The wrist of our robot is carried on its left side only. On the right, the forearm ends short, and something must bridge from there to the wrist axis to hold the outer cover and keep the cables in.

Origin on the wrist axis, x towards the tool. The forearm's milled pad lies at y = −44 from x = −98, with M5 threads, 10 mm deep, at x = −88, z = ±37. The wrist turns behind it with its face at y = −43, and has a 56 mm hole on the axis through which a motor cable passes.

The cover seats at y = −52, with its end rounded to radius 46 about the axis. One M3 screw of the cover must find a thread at x = 39, z = 0; it reaches 6 mm past the seat.

Loads are only the cover and an occasional knock. Twenty a year, indoors.

There are 8 mm between the forearm's pad and the cover's seat, and 7.94 mm sheet fills them as it comes. So the part is a flat plate of 5052-H32, laser-cut, drilled in a jig and powder coated, with no milling of its faces.

The outline tapers from the forearm's end to a 46 mm radius round the axis, which gives the cover an edge to sit on. A 56 mm hole matches the one in the wrist, so the motor cable crosses near the axis and bends little as the wrist turns. That leaves a ring 18 mm wide.

Two M5 screws hold the plate, which is enough because no bearing sits in it. The M3 thread for the cover goes right through, and the cover's screw engages about 6 mm of it, twice its diameter, and ends 2 mm short of the plate's back. The wrist passes the plate with a 1 mm gap.

The part in FreeCAD (millimetres):

```python
"""Wrist side plate. Here the wrist axis lies at x = 470, not at the origin; y and z are measured from the same place as in the brief."""

import math
import FreeCAD as App
import Part
from FreeCAD import Vector

FOREARM = 470  # x of the wrist axis
CLEARANCE = {2.5: 2.9, 3: 3.4, 4: 4.5, 5: 5.5, 6: 6.6, 8: 9, 10: 11}


def sin(angle):
    return math.sin(math.radians(angle))


def cos(angle):
    return math.cos(math.radians(angle))


def point(level, spot):
    u, v = spot
    return Vector(u, level, v)


def polar(r, angle, centre=(0, 0)):
    return centre[0] + r * cos(angle), centre[1] + r * sin(angle)


def grid(us, vs):
    return [(u, v) for u in us for v in vs]


def both(size, middle=0):
    return middle - size, middle + size


def tangents(corners):
    """The straight runs of an outline that goes anticlockwise round circles (u, v, r)."""
    runs = []
    for (u0, v0, r0), (u1, v1, r1) in zip(corners, corners[1:] + corners[:1]):
        out = math.degrees(math.atan2(v1 - v0, u1 - u0) - math.acos((r0 - r1) / math.hypot(u1 - u0, v1 - v0)))
        runs.append((polar(r0, out, (u0, v0)), polar(r1, out, (u1, v1)), out))
    return runs


def outline(level, corners):
    """The face inside that outline, across the y axis."""
    runs, edges = tangents(corners), []
    for (start, end, out), (after, _, next_out), (u, v, r) in zip(runs, runs[1:] + runs[:1], corners[1:] + corners[:1]):
        edges.append(Part.LineSegment(point(level, start), point(level, end)).toShape())
        middle = polar(r, out + (next_out - out) % 360 / 2, (u, v))
        edges.append(Part.Arc(point(level, end), point(level, middle), point(level, after)).toShape())
    return Part.Face(Part.Wire(edges))


def cylinders(d, level, spots, depth):
    """Cylinders along +y from a level."""
    return [Part.makeCylinder(d / 2, depth, point(level, spot), Vector(0, 1, 0)) for spot in spots]


COVER_START = 252
WRIST_IN = 44
WRIST_R = 46
FOREARM_SCREWS = grid((COVER_START + 11,), both(39)) + grid((362,), both(39)) + [(FOREARM + 39, 0)]
SIDE_PLATE_T, SIDE_PLATE_START = 7.94, 372
SIDE_PLATE_SCREWS = grid((382,), both(37))
SIDE_PLATE = [(SIDE_PLATE_START + 2.3, -45.2, 2), (FOREARM, 0, WRIST_R), (SIDE_PLATE_START + 2.3, 45.2, 2)]
WRIST_OPENING = 56

outer = -WRIST_IN - SIDE_PLATE_T
plate = outline(outer, SIDE_PLATE).extrude(Vector(0, SIDE_PLATE_T, 0))
holes = cylinders(WRIST_OPENING, outer, [(FOREARM, 0)], SIDE_PLATE_T)
holes += cylinders(CLEARANCE[5], outer, SIDE_PLATE_SCREWS, SIDE_PLATE_T)
holes += cylinders(3, outer, FOREARM_SCREWS[4:], SIDE_PLATE_T)  # tapped through

result = plate.cut(holes)
Part.show(result)
```
